- Job: moving handle of a pipe cutter, squeezed toward a fixed grip.
- Datum: jaw pivot (0, 0), y to the nose, z = 0 at mid-thickness, jaw locked.
- Blade tang, to be held rigidly and removably: 1.5 mm thick, x about -22 to -8, ending at y = -51; 5.2 mm holes at (-15, -24.5) and (-15, -45).
- Closing stop on the fixed grip: a fixed flat face from (-0.06, -36) to (-0.19, -31), to be met flat after 1.5° of further closing.
- Return spring: 1.7 mm wire crossing at (-4.2, -39.5), about 22 N; its legs leave 9.5 mm between them.
- Locking bail: 1.5 mm crossbar, 32.5 mm from its hinge at (3, -143), at 162° from +x. It must hold when locked and pass at 1.5° closed.
- Hand: 300 N toward +x at (-24.5, -120).
- Outdoors, sweat; 50,000 a year.

Die-cast A380 gives a light, hollow, rounded handle with little machining, and powder coat protects it from sweat.

The head is 8 mm thick, with a 1.6 mm sawn slit for the tang. Two M5 x 12 cap screws pull the cheeks onto it. The near cheek has 5.5 mm clearance holes; the far one is tapped. Bosses lengthen the far cheek so that each screw engages about 7 mm of thread, 1.4 diameters, which soft aluminium needs.

An ear on the head ends at x = -1, which 1.5° of closing brings flat onto the stop. Its 1.9 mm hole holds the spring's wire closely, and its 8 mm thickness fits between the wire's legs.

Behind the head the grip is a channel opened by one slide, with side walls of 3 to 4 mm that thicken toward the head. The tail flares out beyond a shallow R2 notch for the bail: 1.4 mm of catch when locked, about 2 mm of clearance when squeezed.

CAD program (CadQuery, mm):

```python
"""Lever."""

from math import atan2, copysign, cos, degrees, radians, sin, tan
import cadquery as cq

LEVER_T, PANEL_T = 17, 8  # over the grip and over the sunken panels
DRAFT, INNER_DRAFT, SLIDE_DRAFT = 1.5, 4, 2.5
EDGE_R, ROOT_R, PANEL_ROOT_R = 0.7, 1, 2.4
SPRING_D, BAIL_D = 1.7, 1.5  # the two wires
EAR_HOLE = 1.9
DIMPLE_D = 3.4  # cast mouths of the ear's hole, wide enough to clear the spring wire's bend
SCREWS = [(-15, -24.5), (-15, -45)]
THREAD_D = 5
CLEAR_D = 5.5
HOOK = cq.Vector(-4.2, -39.5)
HOOK_HOLE = HOOK + cq.Vector((EAR_HOLE - SPRING_D) / 2, 0)  # the spring's wire bears on the outer side of the hole
BAIL_AT, BAIL_REACH, BAIL_ANGLE = cq.Vector(3, -143), 32.5, 162
EAR_X = -1  # the edge of the lever's ear, which ends the squeeze flat on a cross rib
LEVER_BACK = [(-27, -13.5, 0), (-26, -51, 100), (-21, -86, 100), (-22.5, -111, 100), (-30.5, -144, 3),
              (-25.5, -148.5, 15), (-19.5, -150.5, 0)]
LEVER_EAR = [(-6, -42.5, 1), (EAR_X, -42.5, 2.5), (EAR_X, -21, 3)]  # takes the spring and meets the stop rib
LEVER_FRONT = [(-9.5, -108, 250), (-10, -62, 20), *LEVER_EAR, (-24, -13.5, 6)]
LEVER_BACK_R, NOTCH_R = 2, 2  # the bail rests in the notch
LEVER_PANEL = [(-23.5, -10, 0), (-22.5, -52, 3), (5, -57.5, 0), (5, -10, 0)]
LEVER_CHANNEL = [(25, -55, 0), (-22, -57, 0), (-18.5, -86, 100), (-20, -111, 100), (-27.5, -143.5, 2),
                 (25, -164, 0)]
LEVER_CHANNEL_W, LEVER_GUSSET = 11.5, (-75, 10)  # width at x = 0; start and angle of the gussets
BOSS_D = 9  # bosses for the threads in the far cheek
SAW_D = 80
LEVER_SLOT = 1.6
TANG_CUT = [cq.Vector(13.5, 30), cq.Vector(17.5, -40)]


def outline(corners, z=0, inset=0):
    """A wire round counterclockwise corners (x, y, radius), at height z and drawn in by inset."""
    points = [cq.Vector(x, y, z) for x, y, _ in corners]
    inward = [cq.Vector(0, 0, 1).cross(b - a).normalized() for a, b in zip(points, points[1:] + points[:1])]
    bends = []
    for p, (_, _, r), n1, n2 in zip(points, corners, inward[-1:] + inward, inward):
        miter = (n1 + n2) * (1 / (1 + n1.dot(n2)))
        if r:
            r = copysign(r, n1.cross(n2).z)  # negative in a hollow corner
            center = p + miter * r
            bends.append([center - n * (r - inset) for n in (n1, (n1 + n2).normalized(), n2)])
        else:
            bends.append([p + miter * inset])
    edges = []
    for before, bend in zip(bends[-1:] + bends, bends):
        edges.append(cq.Edge.makeLine(before[-1], bend[0]))
        if len(bend) == 3:
            edges.append(cq.Edge.makeThreePointArc(*bend))
    return cq.Wire.assembleEdges(edges)


def drafted(corners, bottom, top, angle):
    """A prism on the outline at the bottom, narrowing upward by the angle."""
    inset = (top - bottom) * tan(radians(angle))
    wires = [outline(corners, bottom), outline(corners, top, inset)]
    return cq.Workplane(obj=cq.Solid.makeLoft(wires, True))


def half_handle(back, front, thickness, back_r):
    """A handle above its parting, drafted, with the back rounded for the hand."""
    spine = cq.Wire.makePolygon([cq.Vector(x, y, thickness / 2) for x, y, _ in back])

    def on_back(edge):
        return cq.Vertex.makeVertex(*edge.positionAt(0.5).toTuple()).distance(spine) < EDGE_R

    half = drafted(back + front, 0, thickness / 2, DRAFT)
    return half.faces(">Z").edges().filter(on_back).fillet(back_r)


def creases(body):
    """The sharp edges of a solid, but for those on the parting."""
    solid = body.val()
    sharp = []
    for edge in solid.Edges():
        middle = edge.positionAt(0.5)
        n = [face.normalAt(middle) for face in edge.ancestors(solid, "Face").Faces()]
        if abs(edge.positionAt(0.25).z) > 0.1 and n[0].getAngle(n[-1]) > radians(5):
            sharp.append(edge)
    return sharp


def lever_channel():
    """The channel of the grip. It widens toward +x; gussets narrow its head end."""
    slope = tan(radians(SLIDE_DRAFT))
    y, angle = LEVER_GUSSET
    x = -40
    z = LEVER_CHANNEL_W / 2 + x * slope
    section = [(x, -200, z), (x, y, z), (x, 0, z + y * tan(radians(angle))), (x, 0, -LEVER_T), (x, -200, -LEVER_T)]
    under = cq.Solid.extrudeLinear(
        cq.Wire.makePolygon([cq.Vector(*p) for p in section], close=True), [], cq.Vector(80, 0, 80 * slope)
    )
    prism = cq.Solid.extrudeLinear(outline(LEVER_CHANNEL, -LEVER_T / 2), [], cq.Vector(0, 0, LEVER_T))
    channel = cq.Workplane(obj=prism).intersect(under).intersect(under.mirror("XY"))
    mouth_x = LEVER_CHANNEL[0][0]
    edges = [e for e in creases(channel) if e.Center().x < mouth_x - 0.1]
    return channel.newObject(edges).fillet(ROOT_R)


def lever_casting():
    top = LEVER_T / 2 + 1
    panel = drafted(LEVER_PANEL, PANEL_T / 2, top, -INNER_DRAFT).faces("<Z").edges().fillet(PANEL_ROOT_R)
    reach, angle = BAIL_REACH - BAIL_D / 2 + NOTCH_R, radians(BAIL_ANGLE)
    notch = cq.Solid.makeCone(NOTCH_R, NOTCH_R + top * tan(radians(DRAFT)), top,
                              BAIL_AT + cq.Vector(reach * cos(angle), reach * sin(angle)))
    dimple = cq.Solid.makeCone(DIMPLE_D / 2, DIMPLE_D / 4, DIMPLE_D / 4,
                               HOOK_HOLE + cq.Vector(0, 0, PANEL_T / 2), cq.Vector(0, 0, -1))

    half = half_handle(LEVER_BACK, LEVER_FRONT, LEVER_T, LEVER_BACK_R).cut(panel)
    half = half.newObject(creases(half)).fillet(EDGE_R)
    half = half.cut(notch).cut(dimple)
    lever = half.union(half.mirror("XY"))

    boss_h = (LEVER_T - PANEL_T) / 2
    for x, y in SCREWS:
        lever = lever.union(cq.Workplane(obj=cq.Solid.makeCone(
            BOSS_D / 2, BOSS_D / 2 - boss_h * tan(radians(SLIDE_DRAFT)), boss_h,
            cq.Vector(x, y, -PANEL_T / 2), cq.Vector(0, 0, -1))))
    # the foot and the rim of each boss
    lever = lever.edges("%CIRCLE").filter(lambda e: e.IsClosed() and e.radius() > DIMPLE_D).fillet(EDGE_R)
    return lever.cut(lever_channel())


def saw_cut(path, width):
    along = path[1] - path[0]
    return (
        cq.Workplane("XY", origin=((path[0] + path[1]) * 0.5).toTuple())
        .slot2D(along.Length + SAW_D, SAW_D, degrees(atan2(along.y, along.x)))
        .extrude(width / 2, both=True)
    )


lever = (
    lever_casting()
    .cut(saw_cut(TANG_CUT, LEVER_SLOT))
    .copyWorkplane(cq.Workplane("XY", origin=(0, 0, PANEL_T / 2)))
    .pushPoints(SCREWS)
    .cboreHole(THREAD_D, CLEAR_D, PANEL_T / 2)
    .pushPoints([(HOOK_HOLE.x, HOOK_HOLE.y)])
    .hole(EAR_HOLE)
)

result = lever
```
